Needed: the pin on which one side of a tilting fork mast hangs.

Two chassis bosses with 35 mm bores hold it. Each is 20 mm long, and their inner faces are 100 mm apart. Between them sits the mast's hub, 93 mm long, with a 35 mm composite bush, 30 mm long, at each end. The mast turns on the pin; the pin must not turn in the chassis.

On one outer boss face a welded stop, 6 mm high, stands 18.3 mm from the axis. The other face takes a pack of shim rings, 3 mm at the nominal width, and must stay open for fitting the pin from one side.

The load is 36 kN across the pin. It gets mud and hose water. 200 a year.

Each bush passes on 18 kN, 28.5 mm from the middle of the nearest boss: 513 N m. On a 34.94 mm shank that is 122 MPa, and the bushes see 17 MPa. Shear is only 19 MPa.

The bushes want a hard, smooth shank, so the pin is turned from 42CrMo4, hardened and ground. A small relief under the head lets the grinding wheel run out.

The head is 43 mm across and 5 mm thick. A flat on it, 18 mm from the axis, lies against the stop, so the pin cannot turn in the chassis bosses.

At the other end a groove for a standard 35 mm circlip starts 143.4 mm from the head. That is the 140 mm over both bosses, 3 mm of shims and 0.4 mm of end play. The tip beyond it has a 1 mm chamfer to find the bores. The whole shank is 150 mm long and goes in from the head's side.

The part in CadQuery (millimetres):

```python
"""Mast pin."""

import cadquery as cq

RAIL = (100, 150, 8)
CHEEK_GAP = 210
CHEEK_T = 12
BOSS_PROUD = 8
OUTER, MIDDLE, INNER = (180, 200, 8), (130, 160, 8), (80, 120, 6)  # boom tubes, for other pins: width, height, wall
PLATE_T, LUG_T = 10, 12
SHEAVE_W = 15
JIB_GAP = 72
JIB_T = 8
NECK_GAP = 32
PIN_PLAY, END_PLAY, PIN_HEAD, PIN_RELIEF = 0.06, 0.4, 5, 0.5
PIN_FLAT = 0.5
SHIM = 3  # packs of 0 to twice this take up the welded widths
SHIM_RINGS = {20: (28, 2), 25: (35, SHIM), 35: (45, SHIM), 45: (55, SHIM), 50: (62, SHIM)}  # DIN 988: outside, and the pack as drawn; one lies under every circlip
CHEEK_GRIP = CHEEK_GAP + 2 * (CHEEK_T + BOSS_PROUD)
LINKAGE_GAP = INNER[0] + 2 * PLATE_T + 2
PINS = {
    "boom": (50, CHEEK_GRIP),
    "lift foot": (35, CHEEK_GRIP),
    "lift eye": (35, OUTER[0] + 2 * (PLATE_T + BOSS_PROUD)),
    "mast": (35, RAIL[0] + 2 * (LUG_T + BOSS_PROUD)),
    "short": (25, 56),
    "collar": (25, MIDDLE[0] + 2 * PLATE_T),
    "linkage": (25, LINKAGE_GAP + 2 * PLATE_T),
    "head": (25, JIB_GAP + 2 * JIB_T),
    "tilt foot": (20, JIB_GAP + 2 * JIB_T),
    "lever": (20, NECK_GAP + 2 * PLATE_T),
    "front sheave": (25, MIDDLE[0] + 2 * PLATE_T),
    "rear sheave": (25, 2 * (SHEAVE_W + 1) + 3 * JIB_T),
}
CIRCLIPS = {20: (1.2, 19, 1.3, 4, 2.6), 25: (1.2, 23.9, 1.3, 4.4, 3), 35: (1.5, 33, 1.6, 5.6, 3.9), 50: (2, 47, 2.15, 6.9, 5.1)}  # DIN 471: thickness, groove, its width, lug, back


def pin_seat(name):
    """From under a pin's head to its circlip groove."""
    return PINS[name][1] + SHIM_RINGS[PINS[name][0]][1] + END_PLAY


name = "mast"

d = PINS[name][0]
_, groove, slot, _, _ = CIRCLIPS[d]
r, head, seat = (d - PIN_PLAY) / 2, d / 2 + 4, -pin_seat(name)
tip = seat - slot - (d // 10 + 2)

pin = (
    cq.Workplane("XZ")
    .moveTo(0, PIN_HEAD)
    .lineTo(head - 1, PIN_HEAD)
    .lineTo(head, PIN_HEAD - 1)
    .lineTo(head, 0)
    .lineTo(r, 0)
    # the relief between the ground shank and its head
    .threePointArc((r - PIN_RELIEF, -PIN_RELIEF), (r, -2 * PIN_RELIEF))
    .lineTo(r, seat)
    .lineTo(groove / 2, seat)
    .lineTo(groove / 2, seat - slot)
    .lineTo(r, seat - slot)
    .lineTo(r, tip + 1)
    .lineTo(r - 1, tip)
    .lineTo(0, tip)
    .close()
    .revolve(360, (0, 0), (0, 1))
)

flat = d / 2 + PIN_FLAT
result = pin.cut(
    cq.Workplane("XY")
    .box(head - flat, 2 * head, PIN_HEAD, centered=(False, True, False))
    .translate((flat, 0, 0))
)
```
